Fifty-two lithium cells, 21.2 mm across and 70 mm long, lie across a drone battery. This plate holds their left ends, 35 mm from the mid-plane. Datum: its lower front corner; x aft, y up.

Columns 1 to 11 stand at x = 12 + 18.7(n − 1). The lowest possible cell is at y 11.8 in odd columns and 22.6 in even ones; pitch 21.6. Each column has four cells, and column 1 starts one place higher. Eight more lie on top of columns 2 to 9.

Metal strips, 0.6 mm thick, are welded on from outside, reaching 3.8 mm or more past the cell centres. They join columns 1–2, 3–4, 5–6, 7–8 and 9–10, and column 11 to the rear four of the top row. A terminal covers the front four; its tab, from x 78.8 to 90.6, rises past the plate's top to y 129.

Case ribs stand 36.7 mm from the mid-plane and at x −0.2 and 211.2; the lid presses at y 121. The plate carries half of 3.64 kg, doubled in landings. Flame-retardant, 10,000 a year.

The plate has to set every cell and still leave its end open for welding. I mould it in flame-retardant PC-ABS, across the pack, so that windows, pins and ribs all lie in the direction of draw.

Seven windows follow the outlines of the strips with 0.3 mm of play. The plate is 1.5 mm thick over the cells, so a 0.6 mm strip lies 0.9 mm below its face, out of reach of the case.

The bars between the windows carry 40 pins, 3.5 mm across. Most stand in the gap between three neighbouring cells, 12.5 mm from their centres, which leaves about 0.1 mm to each can. A rim round the outside, 1.1 mm thick, closes the pattern. Pins and rim reach 6 mm along the cells, enough to bond them.

Seven more such pins stand at the edges of the pattern. Five are before column 1, at x 5.8 and y 22.6, 44.2, 65.8, 87.4 and 109; without them it would sink about 1.6 mm between the rim and column 2. The lowest cell of column 2 and the top ones of columns 9 and 10 border on empty places, where nothing else would stop them; a pin at x 18.2, y 22.6 holds the first, and one at x 174.1, y 98.2 the other two.

The top cells of columns 3, 5 and 7 would still push their neighbours apart and rise more than 2 mm, and the windows leave no floor for pins above them. So four ribs, 1.1 mm thick, run from the upper rim down to y 108.9, 0.1 mm above the top cells of columns 3, 5, 7 and 9, at x 49.4, 86.8, 124.2 and 161.6. Under the windows they are cut back, 0.5 mm clear of the strips; elsewhere they join the plate, which leaves no undercut. The one at x 86.8 lies under the terminal and its tab all the way, so it hangs from the rim alone.

The outline is 211 × 121 mm. No cell lies in the upper rear corner, so 27 × 16 mm is cut off there.

The part in CadQuery (millimetres):

```python
"""Left cell holder. The brief's datum, its lower front corner, lies at x -129, y 5; z runs outward from the mid-plane. Columns count from 0."""

import math
import cadquery as cq

DRAFT = 1.0
PACK_BOTTOM = 3
PACK_WALL = 2
CELL_L = 70
CELL_PITCH = 21.6
CELL_COLUMNS = 11
CELL_ROWS = 4
HOLDER_X = (33, 36.5)
HOLDER_Y = (-129, 82)
HOLDER_TOP = 126
HOLDER_RIM, HOLDER_REACH, HOLDER_PIN, HOLDER_CORNER = 1.1, 6, 3.5, (27, 16)
LINK_EDGE = 3.8
LINK_WIDE = 8
LINK_PLAY = 0.3
LINK_TAB = 134
POST_BACK = 0.7


def tan(degrees):
    return math.tan(math.radians(degrees))


def box_plan(x0, x1, y0, y1, r=0):
    return [(x0, y0, r), (x1, y0, r), (x1, y1, r), (x0, y1, r)]


def corners(points):
    """Each corner with its radius and the ways into and out of it."""
    spots = [cq.Vector(x, y) for x, y, r in points]
    return [(b, p[2], (b - a).normalized(), (c - b).normalized())
            for a, b, c, p in zip(spots[-1:] + spots[:-1], spots, spots[1:] + spots[:1], points)]


def inset(points, by):
    out = []
    for at, r, a, b in corners(points):
        to = at + cq.Vector(-a.y - b.y, a.x + b.x) * (by / (1 + a.dot(b)))
        out.append((to.x, to.y, r and max(r - by * math.copysign(1, a.cross(b).z), 0.3)))
    return out


def ring(points, z=0):
    path = None
    for at, r, a, b in corners(points):
        half = math.acos(max(-1, min(1, a.dot(b)))) / 2
        start, end = at - a * (r * math.tan(half)), at + b * (r * math.tan(half))
        if path is None:
            path = cq.Workplane("XY", origin=(0, 0, z)).moveTo(start.x, start.y)
        else:
            path = path.lineTo(start.x, start.y)
        if r:
            middle = at + (b - a).normalized() * (r / math.cos(half) - r)
            path = path.threePointArc((middle.x, middle.y), (end.x, end.y))
    return path.close().val()


def prism(points, z0, z1, draft):
    """The outline at z0, narrowing by the draft toward z1."""
    return cq.Solid.makeLoft([ring(points, z0), ring(inset(points, abs(z1 - z0) * tan(draft)), z1)], True)


CELL_STEP, LINK_DROP = CELL_PITCH * math.sin(math.radians(60)), LINK_EDGE / math.cos(math.radians(30))


def cell_at(column, row):
    return HOLDER_Y[0] + 12 + column * CELL_STEP, PACK_BOTTOM + PACK_WALL + 1 + CELL_PITCH * (row + 0.5 + column % 2 / 2)


CELL_GROUPS = [[cell_at(i, j + (i == 0)) for j in range(CELL_ROWS)] for i in range(CELL_COLUMNS)]  # the first column stands above the plug
LINK_TOP = cell_at(1, CELL_ROWS)[1] + LINK_WIDE - 1


def series_plan(n):
    """The strip that joins column n to the next, sloping toward where that one stands."""
    (x0, y0), (x1, y1) = CELL_GROUPS[n][0], CELL_GROUPS[n + 1][-1]
    x, y = (x0 + x1) / 2, (y0 + y1) / 2
    slope = tan(30) if CELL_GROUPS[n + 1][0][1] > y0 else -tan(30)
    w, h = CELL_STEP / 2 + LINK_EDGE, (CELL_ROWS - 1) * CELL_PITCH / 2 + LINK_DROP
    return [(x + s * w, y + t * h + s * w * slope, 2) for s, t in ((-1, -1), (1, -1), (1, 1), (-1, 1))]


def under_row(first, last):
    """A strip's lower edge, which follows the top row of cells."""
    spots = [(x, y - LINK_DROP, 2) for x, y in (cell_at(i, CELL_ROWS) for i in range(first, last + 1))]
    past = lambda p, s, column: (p[0] + s * LINK_EDGE, p[1] + (column % 2 * 2 - 1) * LINK_EDGE * tan(30), 2)
    return [past(spots[0], -1, first), *spots[1:-1], past(spots[-1], 1, last)]


def minus_terminal_plan():
    """With a tab, which its lead is soldered to."""
    low = under_row(1, CELL_ROWS)
    front, back = low[-1][0] - LINK_EDGE - LINK_WIDE, low[-1][0]
    return [*low, (back, LINK_TAB, 2), (front, LINK_TAB, 2), (front, LINK_TOP, 2), (low[0][0], LINK_TOP, 2)]


def corner_link_plan():
    low, (x, y) = under_row(CELL_ROWS + 1, CELL_COLUMNS - 2), CELL_GROUPS[CELL_COLUMNS - 1][0]
    inner, outer, high = x - LINK_EDGE, x + LINK_WIDE - 1, cell_at(1, CELL_ROWS)[1] - LINK_DROP
    return [*low[:-1], (x - CELL_STEP, high, 2), (inner, high - (CELL_STEP - LINK_EDGE) * tan(30), 4), (inner, y - LINK_DROP, 2), (outer, y - LINK_DROP, 2), (outer, LINK_TOP - 13, 4), (outer - 13 / tan(30), LINK_TOP, 4), (low[0][0], LINK_TOP, 2)]


def holder_plan():
    (front, back), floor = HOLDER_Y, PACK_BOTTOM + PACK_WALL
    return [(front, floor, 2), (back, floor, 2), (back, HOLDER_TOP - HOLDER_CORNER[1], 4), (back - HOLDER_CORNER[0], HOLDER_TOP, 4), (front, HOLDER_TOP, 2)]


seat, face, tip, widest = CELL_L / 2, HOLDER_X[1], CELL_L / 2 - HOLDER_REACH, CELL_L / 2 - POST_BACK
ends = (corner_link_plan(), minus_terminal_plan())

holder = (
    cq.Workplane(obj=prism(holder_plan(), widest, face, 0.5))
    .union(cq.Workplane(obj=prism(holder_plan(), widest, tip, 0.5)))
    .cut(cq.Workplane(obj=prism(inset(holder_plan(), HOLDER_RIM), seat, tip, -0.5)))
)
for outline in [*ends, *(series_plan(n) for n in range(0, CELL_COLUMNS - 1, 2))]:
    holder = holder.cut(cq.Workplane(obj=prism(inset(outline, -LINK_PLAY), seat, face, -2)))

beside = [(cell_at(column, row), side)
          for n in range(1, CELL_COLUMNS - 1, 2)
          for column, side in ((n, 1), (n + 1, -1))
          for row in range(CELL_ROWS)]
# Pins where cells border on empty places: before column 0, below its first cell, and behind the top row
borders = [*((cell_at(-1, row), 1) for row in range(CELL_ROWS + 1)), (cell_at(1, 0), -1), (cell_at(2 * CELL_ROWS, CELL_ROWS), 1)]
pin = cq.Solid.makeCone(HOLDER_PIN / 2, HOLDER_PIN / 2 - HOLDER_REACH * tan(DRAFT), HOLDER_REACH, cq.Vector(0, 0, seat), cq.Vector(0, 0, -1))
pins = (
    cq.Workplane("XY")
    .pushPoints([(x + side * CELL_STEP * 2 / 3, y) for (x, y), side in beside + borders])
    .eachpoint(pin)
)
holder = holder.union(pins)

# Ribs that hold down the top cells of columns 2, 4, 6 and 8; under the windows they stay 0.5 clear of the strips
clearance = [prism(inset(outline, -LINK_PLAY), seat, seat - 0.5, 2) for outline in ends]
for x, y in [cell_at(column, CELL_ROWS) for column in range(2, 2 * CELL_ROWS + 1, 2)]:
    rib = cq.Workplane(obj=prism(box_plan(x - HOLDER_RIM / 2, x + HOLDER_RIM / 2, y + CELL_PITCH / 2 - 0.1, HOLDER_TOP - HOLDER_RIM / 2), seat, tip, 0.5))
    for gap in clearance:
        rib = rib.cut(cq.Workplane(obj=gap))
    holder = holder.union(rib)

result = holder
```
